Each control stick of a remote needs a cap that hides its workings and carries the thumb's knob. Datum: the stick's pivot, z up; mm.

- Lever: 4 across with two flats 3 apart from z 6.5 to its end at z 11.5.
- Stick unit: top at z 3.5, reaching 11 from the axis. Circuit board at z -7.5.
- Shell: a rounded square hole, 30.4 wide with corners of 10.5 radius, with its upper edge at z 15.3.
- The stick tilts 25° every way, diagonals included, to the stick unit's own stop. At the end the shell should take the thumb's push, and not the stick unit.
- Knob: underside at z 24, with a flatted bore 4.5 across and 3.5 over the flats. It is glued on after the shell is closed, and must not turn.
- Pushed on by hand, no screws. 200,000 a year.

A sphere about the pivot keeps the same place in the hole however it tilts, so the cap is a dome of 19.5 mm radius. Its rim lies at z 3.5; at 25° the low side still clears the board by 2.6 mm.

The neck on top is 15 mm across. At 25° its flank would reach 15.3 tan 25° + 7.5 / cos 25° = 15.4 mm from the axis where the hole's edge stands at 15.2 mm, so along the axes it meets the shell about half a degree before the stick unit's stop, and the shell takes the thumb's push. A neck of 14.4 mm would reach only 15.1 mm, and leave the push to the stick unit.

On the diagonal the corner of the rounded square hole lies (15.2 - 10.5) √2 + 10.5 = 17.1 mm out, 1.7 mm beyond the neck, so there the stick unit would still take the push. The dome's raised rim also draws in to 19.2 cos 25° - 3.5 sin 25° = 15.9 mm, which opens a gap of 1.2 mm in the hole's corner. The shell's designer is therefore asked for a round hole, 30.4 mm across. The neck then meets the shell all round, and the rim stays hidden, 0.7 mm behind the hole's edge. With the rounded square hole, both faults remain on the diagonals.

Inside, a stem grips the lever's flats with 0.04 mm of interference, enough for a push fit. Above the neck a flatted stud, 4.4 by 3.4 mm, takes the knob with 0.1 mm of play for the glue, and keeps it from turning.

Moulded ABS with a 1.2 mm wall gives a clean visible surface. The mould parts at the rim and the dome is open below, so two halves form it.

The part in FreeCAD (millimetres):

```python
"""Stick dome. z = 0 at the stick's pivot."""

import math
import FreeCAD as App
import Part
from FreeCAD import Vector

DRAFT = 0.6
SLOPE = math.tan(math.radians(DRAFT))
PIVOT_H = 7.5
LEVER_H = 19
LEVER_D = 4
LEVER_FLAT = 3
NECK_D = 15.1                           # the neck is drawn 0.1 smaller; it meets the shell's hole just before the stick unit's stop
DOME_R = 19.5
STEM_D = 7
KNOB_Z = 24
KNOB_H = 9


def outline(x, y, z):
    """A rectangle about the upright at height z, from -x to x and -y to y."""
    return Part.makePolygon([Vector(-x, -y, z), Vector(x, -y, z), Vector(x, y, z), Vector(-x, y, z), Vector(-x, -y, z)])


def turned(profile):
    """A profile of (radius, z) revolved about the upright."""
    run = [(0, profile[0][1]), *profile, (0, profile[-1][1]), (0, profile[0][1])]
    section = Part.Face(Part.makePolygon([Vector(0, r, z) for r, z in run]))
    return section.revolve(Vector(0, 0, 0), Vector(0, 0, 1), 360)


def boss(d, root, tip):
    """A drafted post or core pin, d across at its tip."""
    height = abs(tip - root)
    r_root, r_tip = d / 2 + SLOPE * height, d / 2
    if root < tip:
        return Part.makeCone(r_root, r_tip, height, Vector(0, 0, root))
    return Part.makeCone(r_tip, r_root, height, Vector(0, 0, tip))


def flatted(d, flat, *profile):
    """A shaft with two flats, along a profile."""
    shaft = turned([(d / 2 - inset, z) for inset, z in profile])
    flats = Part.makeLoft([outline(d - inset, flat / 2 - inset, z) for inset, z in profile], True, True)
    return shaft.common(flats)


DOME_RIM = 3.5
STEM_TOP = KNOB_Z + KNOB_H - 3.5

top = LEVER_H - PIVOT_H

dome = Part.makeSphere(DOME_R)
dome = dome.fuse(boss(NECK_D - 0.1, DOME_R - 3, KNOB_Z))
dome = dome.cut(Part.makeSphere(DOME_R - 1.2))
dome = dome.cut(boss(NECK_D - 2.5, DOME_R - 5, KNOB_Z - 1.4))
dome = dome.common(Part.makeBox(2 * DOME_R, 2 * DOME_R, 2 * DOME_R, Vector(-DOME_R, -DOME_R, DOME_RIM)))

dome = dome.fuse(boss(STEM_D - 0.6, KNOB_Z - 1, top - 4.5))
dome = dome.fuse(flatted(4.4, 3.4, (0, KNOB_Z), (0, KNOB_Z + 2.9), (0.2, STEM_TOP)))
dome = dome.cut(flatted(LEVER_D - 0.04, LEVER_FLAT - 0.04, (-0.2, top - 5), (0, top - 2.9), (0, top)))
dome = dome.cut(boss(2.3, top - 1, KNOB_Z - 1.5))

result = dome.removeSplitter()
Part.show(result)
```
